- Seals the lid of an electronics box against splashes on a small wet-floor vehicle.
- Datum: the box's centre, on its rim.
- Box: 100 x 104 mm outside with 5 mm corners; walls 2 mm thick.
- Four posts at x = ±45, y = ±47 carry collars 5.5 mm across. The lid rests on these, 2 mm above the rim.
- A skirt under the lid reaches down inside the box. It measures 78 x 95.4 mm outside, with 3 mm corners.
- The lid is removed now and then for service.
- No pressure, only drips and spray.
- One a year.

The collars fix the closed gap at 2 mm, whatever the screws do. That leaves the thickness as the main choice: 3 mm of closed-cell foam is squeezed by a third, enough to follow a slightly uneven rim, and it can't be crushed flat.

It is cut in one piece from sheet, so there are no joints at the corners to leak. The strip is 4 mm wide along the sides: 2 mm on the wall, and 2 mm inside it as allowance for placing. At the corners the opening is cut off at 45 degrees. This leaves about 2 mm of foam all round the 5.6 mm post holes, and just clears the lid's skirt.

CAD program (FreeCAD, mm):

```python
"""Box gasket."""

import FreeCAD as App
import Part
from FreeCAD import Vector

CASE_SIZE = (100, 104, 44)
CASE_GASKET = 3
CASE_POSTS = [(x, y) for x in (-45, 45) for y in (-47, 47)]


def mirrored(points):
    """The points, and their images in the first axis on the way back."""
    return [*points, *[(p[0], -p[1]) for p in points[::-1]]]


def rounded(shape, radius):
    """The shape with its upright edges rounded."""
    upright = [e for e in shape.Edges if e.BoundBox.ZLength > CASE_GASKET / 2]
    return shape.makeFillet(radius, upright)


length, width, _ = CASE_SIZE
gasket = rounded(Part.makeBox(length, width, CASE_GASKET, Vector(-length / 2, -width / 2, 0)), 5)

x, y = length / 2 - 4, width / 2 - 4
points = [Vector(*p, 0) for p in mirrored([(-x, y - 9), (9 - x, y), (x - 9, y), (x, y - 9)])]
opening = Part.Face(Part.makePolygon([*points, points[0]])).extrude(Vector(0, 0, CASE_GASKET))
gasket = gasket.cut(rounded(opening, 1))

holes = [Part.makeCylinder(2.8, CASE_GASKET, Vector(*post, 0)) for post in CASE_POSTS]
gasket = gasket.cut(holes)

result = gasket
Part.show(result)
```
